This is the base of a bench sampler. It lies on an analyser's flat steel deck and carries the coupling to a reactor tube. 60 a year, indoors.

Datum: reactor axis; x right, y back, in mm.
- Reactor head, stainless 304: 23.8 spigot and 35 flange at (0, 0). It must never come loose.
- Deck: M4 threads at x = −42.2, 40.3 and 122.8, each at y = −41.5 and 95.5.
- Two 4 mm stainless locating pins stand up at (±13, 75).
- Two levelling feet, 8 mm hexagons, press down at (139.2, 41.6) and (139.2, −27.6).
- Worst load: a 15 N m tipping moment at the reactor head.
- Screw heads may stand 1 mm proud.

The plate lies flat on a stiff deck, so it needs little thickness of its own. I laser cut it from 2 mm stainless 304, which TIG welds to the head and pins from below and is passivated afterwards. The spigot and pins end level with the underside, so the welds are ground flush before passivation; otherwise the plate would stand on them.

The main outline is 176 × 148 mm. A tongue 84 mm wide runs 18 mm further right to put metal under both feet without widening the whole plate. The head drops into a 24 mm hole and the pins go into 4.1 mm holes. Laser-cut holes of 4 mm would leave the pins no clearance, and they might not go in; the extra 0.1 mm lets them drop in for welding.

A full M4 countersink would go almost through 2 mm. I stop it at 7.4 mm diameter, 1.45 mm deep, which leaves 0.55 mm of straight hole and lets the heads stand about 1 mm proud.

The weak point is peeling at the head. The flange only lies on the plate, so the weld round the 24 mm hole takes the pull. When the head tips over its flange's edge, the weld's far side is 29.5 mm away: 15 N m is about 510 N there, and the nearest screws are 58 mm away. That needs a load test.

The part in build123d (millimetres):

```python
"""Deck plate, its underside at z = 0. x is right and y back, but the reactor axis is at x = -93.3, y = -7.0 here."""

from math import cos, radians, sin
from build123d import *

CLEAR = {3: 3.4, 4: 4.5, 5: 5.5}
SUNK = 2.24  # head of an ISO 10642 screw, in diameters
WELLS = 66
WELL_R = 95
STEP = 360 / WELLS
LOCK_X, INLET_Y = -WELL_R * cos(radians(2 * STEP)), WELL_R * sin(radians(2 * STEP))
STROKE = 25
OUTLET_Y = INLET_Y - STROKE
YOKE_BACK = 80
STAY_STUDS = [(-13, -12), (13, -12)]
STUD_D = 4
HEAD_SPIGOT_D = 24
PLATE_LEFT, PLATE_RIGHT, PLATE_FRONT, PLATE_T, PLATE_CORNER, PLATE_MARGIN, PLATE_SINK = -141, 35, -54, 2, 3, 5.5, 7.4
PLATE_BACK, TONGUE_RIGHT, TONGUE_W = 94, 53, 84  # the levelling feet rest on the tongue
DECK_SCREWS = [(x, y) for y in (PLATE_FRONT + PLATE_MARGIN, PLATE_BACK - PLATE_MARGIN)
               for x in (PLATE_LEFT + PLATE_MARGIN, (PLATE_LEFT + PLATE_RIGHT) / 2, PLATE_RIGHT - PLATE_MARGIN)]
FOOT_STUDS = [(LOCK_X + x, YOKE_BACK + y) for x, y in STAY_STUDS]
UP = Rot(0, 0, 0)


def section(outside, inside=None, fillets=()):
    """Half section of a turned piece, between two contours or one and the axis."""
    inside = inside or [(0, outside[0][1]), (0, outside[-1][1])]
    points = list(dict.fromkeys((d / 2, z) for d, z in [*outside, *reversed(inside)]))
    with BuildSketch(Plane.XZ) as sketch:
        with BuildLine():
            Polyline(*points, close=True)
        make_face()
        for (d, z), radius in fillets:
            fillet(sketch.vertices().sort_by_distance((d / 2, z, 0))[0], radius)
    return sketch.sketch


def sink(places, *steps):
    """A hole at each place, given as (diameter, depth) steps along its -z."""
    with BuildPart() as cutter:
        revolve(section([(d, -depth) for d, depth in steps]), Axis.Z)
    add([place * cutter.part for place in places], mode=Mode.SUBTRACT)


def bored(places, d, depth, lead=0):
    sink(places, (d + 2 * lead, 0), (d, lead), (d, depth))


def countersunk(places, d, depth, head=None):
    head = head or SUNK * d
    sink(places, (head, 0), (CLEAR[d], (head - CLEAR[d]) / 2), (CLEAR[d], depth))


def on(points, z, way=UP):
    return [Pos(x, y, z) * way for x, y in points]


def plate_outline():
    with BuildSketch() as sketch:
        with Locations(((PLATE_LEFT + PLATE_RIGHT) / 2, (PLATE_FRONT + PLATE_BACK) / 2)):
            Rectangle(PLATE_RIGHT - PLATE_LEFT, PLATE_BACK - PLATE_FRONT)
        Rectangle(TONGUE_RIGHT, TONGUE_W, align=(Align.MIN, Align.CENTER))
        fillet(sketch.vertices(), PLATE_CORNER)
    return sketch.sketch


with BuildPart() as part:
    extrude(plate_outline(), PLATE_T)
    bored(on([(LOCK_X, OUTLET_Y)], PLATE_T), HEAD_SPIGOT_D, PLATE_T)
    countersunk(on(DECK_SCREWS, PLATE_T), 4, PLATE_T, PLATE_SINK)
    bored(on(FOOT_STUDS, PLATE_T), STUD_D + 0.1, PLATE_T)  # the pilot pins drop in and are welded from below

result = part.part
```
